A battery blind drive needs 200,000 push buttons a year, each passing a finger's press to a tactile switch that closes at 1.6 N after 0.25 mm. Heights count from the top of the switch's round stem, which is 3.5 mm across and stands 1.5 mm out of a 6 mm square body. The housing wall above has a 10 mm hole from +0.4 to +1.4 mm, widened below to 13 mm, and two tapered pegs, 1.5 mm across at the root, that hang from +0.4 to -1.5 mm at 6.4 mm on either side of the axis; the button must show which way the blind will move, stay upright, and never hold the switch down.

The button has to follow the stem, not the housing, so it is pressed on the stem and floats in the hole. It is moulded in ABS. Six crush ribs in a 3.6 mm bore grip the stem by 0.08 mm and absorb moulding scatter.

The cap is 9.6 mm across, which leaves 0.2 mm all round, and ends at +1.9 mm. That is 0.5 mm proud of the wall, so it still stands out when pressed. A 12.4 mm flange keeps it from falling out. The flange's top lies at -0.05 mm, 0.45 mm clear of the wall, so tolerances can't press the switch.

Two 1.8 mm notches in the flange pass the pegs and keep the arrow upright. The arrow is sunk 0.4 mm, so it needs no printing. A ring-shaped hollow round the stem's socket leaves a 1.1 mm side wall. The gate sits on the flange, out of sight.

CAD program (build123d, mm):

```python
"""Button. Its origin is the top of the switch's stem."""

import math
from build123d import *

DEPTH = 40
WALL = 1.6
DRAFT, CORE_DRAFT = 1, 0.6  # outside; on bosses, ribs and hidden walls
CEILING = DEPTH - WALL
PLAY = 0.2  # between mouldings that slide
LEAD_IN = 0.3
SEAT_PLAY, CRUSH_RIB = 0.1, 0.8  # press seats in mouldings: the bore's play and its ribs
BUSH_CRUSH = 0.1
STEM_CRUSH = 0.08
RECESS_DEEP = 1
BUTTON_HOLE, BUTTON_PROUD, ARROW, ARROW_DEEP = 10, 0.5, 2.6, 0.4
BUTTON_FLANGE, BUTTON_FLANGE_T, BUTTON_WALL, BUTTON_SOCKET = 12.4, 1, 1.1, 5.6
BUTTON_KEY, BUTTON_KEY_Y = 1.4, 6.4  # two pegs keep each arrow upright
RECESS_UNDER = CEILING - RECESS_DEEP
BUTTON_SINK, BUTTON_FREE = 0.6, 0.45  # the flange lies in a counterbore, clear of its floor, so that no tolerance holds the switch down
BOARD_T = 1.2
BOARD_Z = 31.4
BOARD_TOP = BOARD_Z + BOARD_T
SWITCH_H = 5
STEM_D = 3.5
UP = (Align.CENTER, Align.CENTER, Align.MIN)


def lean(height, draft=DRAFT):
    """How far a drafted face moves over that height."""
    return abs(height) * math.tan(math.radians(draft))


def level(z):
    return Plane.XY.offset(z)


def post(at, d, root, tip, draft=CORE_DRAFT, mode=Mode.ADD):
    """A boss or hole that is d across at its tip and widens toward its root."""
    with Locations(Plane((*at, root), x_dir=(1, 0, 0), z_dir=(0, 0, tip - root))):
        if draft:
            Cone(d / 2 + lean(tip - root, draft), d / 2, abs(tip - root), align=UP, mode=mode)
        else:
            Cylinder(d / 2, abs(tip - root), align=UP, mode=mode)


def press_seat(at, d, mouth, bottom, ribs, crush=BUSH_CRUSH, lead=LEAD_IN):
    """A bore with play, whose round crush ribs take up the moulding's scatter."""
    post(at, d + SEAT_PLAY, mouth, bottom, 0, Mode.SUBTRACT)
    radius = (d - crush + CRUSH_RIB) / 2
    for angle in (2 * math.pi * k / ribs for k in range(ribs)):
        post((at[0] + radius * math.cos(angle), at[1] + radius * math.sin(angle)), CRUSH_RIB, bottom, mouth, 0)
    post(at, d - crush - 0.1, mouth, mouth + math.copysign(lead + 0.1, bottom - mouth), 45, Mode.SUBTRACT)


stem = BOARD_TOP + SWITCH_H
top, under, cap = DEPTH - RECESS_DEEP + BUTTON_PROUD - stem, RECESS_UNDER + BUTTON_SINK - BUTTON_FREE - stem, BUTTON_HOLE - 2 * PLAY
low = under - BUTTON_FLANGE_T
with BuildPart() as button:
    post((0, 0), cap, under, top, 0)
    fillet(edges().group_by(Axis.Z)[-1], 0.4)
    post((0, 0), BUTTON_FLANGE, under, low, 0)
    post((0, 0), cap - 2 * BUTTON_WALL, low, top - 1.4, 0, Mode.SUBTRACT)
    post((0, 0), BUTTON_SOCKET, top - 1.4, low, 0)
    press_seat((0, 0), STEM_D, low, 0, 6, STEM_CRUSH, 0.15)
    for y in (BUTTON_KEY_Y, -BUTTON_KEY_Y):
        post((0, y), BUTTON_KEY + 2 * PLAY, under, low, 0, Mode.SUBTRACT)
    with BuildSketch(level(top)):
        RegularPolygon(ARROW, 3)
    extrude(amount=-ARROW_DEEP, mode=Mode.SUBTRACT)

result = button.part
```
